- Idler gear between the sun and the fixed ring of a 10:1 reducer. Three per joint, 9,000 a year.
- Centre distance to the sun: 9 mm. Sun: 12 teeth, module 0.3, 20°, profile shift +0.3. Ring: 108 teeth.
- Neighbouring planets' centres are 15.59 mm apart.
- Turns on a needle bearing with a thin drawn cup, 6.5 mm outside and 6 mm long. The cup takes its roundness from its seat.
- Runs between two cheeks 6.5 mm apart, with a hardened shim of 8 mm outside and 0.2 mm thick at each end. End play of about 0.1 mm is wanted, and the cup must not take thrust.
- Each mesh carries up to 93 N, and every tooth is loaded on both flanks in each turn. Greased.

A 9 mm centre distance at module 0.3 means 60 teeth between sun and planet, so the planet has 48. Its profile shift of −0.3 cancels the sun's and keeps that distance. The tips come to 14.82 mm and clear the next planet by 0.77 mm.

Teeth that are loaded both ways need a hard skin over a tough core: 16MnCr5, turned, hobbed and case-hardened. Bore and faces are ground afterwards, because hardening moves them.

- Width is 6 mm: 6.5 less two shims leaves 0.1 mm of play.
- The bore is 6.49 mm, a light press. A tighter one would squeeze the thin cup onto its needles.
- Only one end of the bore has a lead-in, 7.1 mm across. The 8 mm shim reaches past it onto the ground face, so the gear takes the thrust and not the cup.
- Each tooth is cut 0.007 mm thinner, for running play.

The part in CadQuery (millimetres):

```python
"""Planet."""

import math
import cadquery as cq

LEAD_IN = 0.3
MODULE = 0.3
PRESSURE_ANGLE = 20
PLANET_TEETH = 48
SHIFT = 0.3                     # added on the sun, taken off planets and ring
THINNING = 0.007                # off each tooth of sun and planets
PLANET_TIP_D = MODULE * (PLANET_TEETH + 2 - 2 * SHIFT)
PLANET_ROOT_D = MODULE * (PLANET_TEETH - 2.5 - 2 * SHIFT)
PLANET_W = 6
PLANET_BORE = 6.49


def polar(radius, degrees):
    return radius * math.cos(math.radians(degrees)), radius * math.sin(math.radians(degrees))


def half_tooth(teeth, shift, thinning, radius):
    """Half the angle, in degrees, that an involute tooth takes up at a radius."""
    alpha = math.radians(PRESSURE_ANGLE)
    local = math.acos(min(1, MODULE * teeth / 2 * math.cos(alpha) / radius))
    at_pitch = (math.pi / 2 + 2 * shift * math.tan(alpha) - thinning / MODULE) / teeth
    return math.degrees(at_pitch + math.tan(alpha) - alpha - math.tan(local) + local)


def gear_outline(teeth, shift, thinning, root_d, tip_d):
    """A spur gear with a tooth on +x; with negative thinning, the hollow of an internal gear."""
    root, tip, step = root_d / 2, tip_d / 2, 360 / teeth
    start = max(root, MODULE * teeth / 2 * math.cos(math.radians(PRESSURE_ANGLE)))
    middle = (start + tip) / 2

    def on_flank(k, side, radius):
        return polar(radius, k * step + side * half_tooth(teeth, shift, thinning, radius))

    outline = cq.Workplane("XY").moveTo(*on_flank(0, -1, root))
    for k in range(teeth):
        if start > root:
            outline = outline.lineTo(*on_flank(k, -1, start))
        outline = (
            outline
            .threePointArc(on_flank(k, -1, middle), on_flank(k, -1, tip))
            .threePointArc(polar(tip, k * step), on_flank(k, 1, tip))
            .threePointArc(on_flank(k, 1, middle), on_flank(k, 1, start))
        )
        if start > root:
            outline = outline.lineTo(*on_flank(k, 1, root))
        outline = outline.threePointArc(polar(root, (k + 0.5) * step), on_flank(k + 1, -1, root))
    return outline.close()


planet = (
    gear_outline(PLANET_TEETH, -SHIFT, THINNING, PLANET_ROOT_D, PLANET_TIP_D)
    .extrude(PLANET_W)
    .faces(">Z")
    .workplane(origin=(0, 0, PLANET_W))
    .cskHole(PLANET_BORE, PLANET_BORE + 2 * LEAD_IN, 90)
)

result = planet
```
